An energy chain takes two optical fibres from a machine bed to a moving frame. We need the part that guides its lower run on the bed, anchors its fixed end and holds two bulkhead couplers where the fibres start.

Set x = 0 at the rear of the two M4 fixings in the chain's end bracket; the other is at x = 12. The bracket itself begins at x = -12. The chain is 26 wide and 22 high, and in the frame's foremost position it lies flat as far as x = 429. The module's side is 29 from the chain's centreline, and the bed is free from x = -105 forward. Below a height of 35 it is free from x = -161, where the drive's case ends.

The couplers have 8 mm threads and sit 7 either side of the centreline. Inside, each needs 8 for itself and 40 for a fibre plug with its boot before the fibre may bend. Outside, the cabinet's fibres plug in and need the same; they bend to a radius of 15. The chain rolls down and up all day, in rubber dust. Output is 60 a year.

Guide, anchor and coupler plate can be one laser-cut and folded sheet. I use 3 mm stainless 304, because a coating would wear off where the chain keeps landing.

The trough is 540 long, from x = -86 to x = 454, so it ends 25 beyond the chain's last contact. It is 42 wide. The bends have an inside radius of 3, which leaves a flat floor of 30 for the 26 wide chain. The sides are 28 high and the chain's top lies at 25, so they guide its full height. On the module's side 8 remain free.

At the rear, a 30 wide upstand is folded up, with two 8.2 holes at ±7, 18 above the bed. From its inner face to the chain's bracket is 71; coupler and plug take 48 and leave 23 for the fibre to settle into line. Behind its outer face 75 are free up to the drive's case; coupler and plug again take 48, and the 27 left are enough for the cabinet's fibre to bend aside. The side walls start 16 ahead of the upstand's outer face, so the folds don't meet.

Two 4 mm holes take clinched studs for the chain. These must be the hardened kind made for stainless sheet, as ordinary stainless studs are no harder than the 304 and would not clinch. Three holes for the bed's screws are countersunk, so that the chain can lie flat on the floor.

The part in CadQuery (millimetres):

```python
"""Chain trough. Guides the chain's lower run on the bed; an upstand at its rear end holds the fibre couplers.

The origin lies on the bed and the chain's centreline, at the upstand's outer face: x = -86 in the brief.
The sizes below count x from 296 behind the brief's zero, and y from the module's middle.
"""

import cadquery as cq

SIDES = (-1, 1)
CLEARANCE = {2.5: 2.9, 3: 3.4, 4: 4.5, 5: 5.5, 6: 6.6, 8: 9}
CHAIN_Y = 105
CHAIN_FIXED = 320
CHAIN_FIXINGS = (-24, -12)
TROUGH, TROUGH_W, TROUGH_H, SHEET_T, TROUGH_NECK = (210, 750), 42, 28, 3, 16
TROUGH_SCREWS = (272, 496, 720)  # M4 into the bed, countersunk under the chain
FIBRE_LANES = [CHAIN_Y + side * 7 for side in SIDES]
COUPLERS = [(y, 18) for y in FIBRE_LANES]
COUPLER_D = 8


def block(x, z, length, width, bends, r):
    """A block from (x, z) up to the trough's rim, its lower edges rounded where the sheet bends."""
    return (
        cq.Workplane("XY", origin=(x, 0, z))
        .box(length, width, TROUGH_H - z, centered=(False, True, False))
        .edges(bends)
        .fillet(r)
    )


length, flat = TROUGH[1] - TROUGH[0], TROUGH_W - 4 * SHEET_T

channel = block(TROUGH_NECK, 0, length - TROUGH_NECK, TROUGH_W, "|X and <Z", 2 * SHEET_T).cut(
    block(TROUGH_NECK, SHEET_T, length - TROUGH_NECK, TROUGH_W - 2 * SHEET_T, "|X and <Z", SHEET_T)
)
upstand = block(0, 0, TROUGH_NECK, flat, "|Y and <Z and <X", 2 * SHEET_T).cut(
    block(SHEET_T, SHEET_T, TROUGH_NECK - SHEET_T, flat, "|Y and <Z and <X", SHEET_T)
)

trough = (
    channel.union(upstand)
    .copyWorkplane(cq.Workplane("YZ"))
    .pushPoints([(y - CHAIN_Y, z) for y, z in COUPLERS])
    .circle((COUPLER_D + 0.2) / 2)
    .cutBlind(SHEET_T)
    .copyWorkplane(cq.Workplane("XY", origin=(0, 0, SHEET_T)))
    .pushPoints([(CHAIN_FIXED + x - TROUGH[0], 0) for x in CHAIN_FIXINGS])
    .hole(4)
    .copyWorkplane(cq.Workplane("XY", origin=(0, 0, SHEET_T)))
    .pushPoints([(x - TROUGH[0], 0) for x in TROUGH_SCREWS])
    .cskHole(CLEARANCE[4], 2 * CLEARANCE[4], 90)
)

result = trough
```
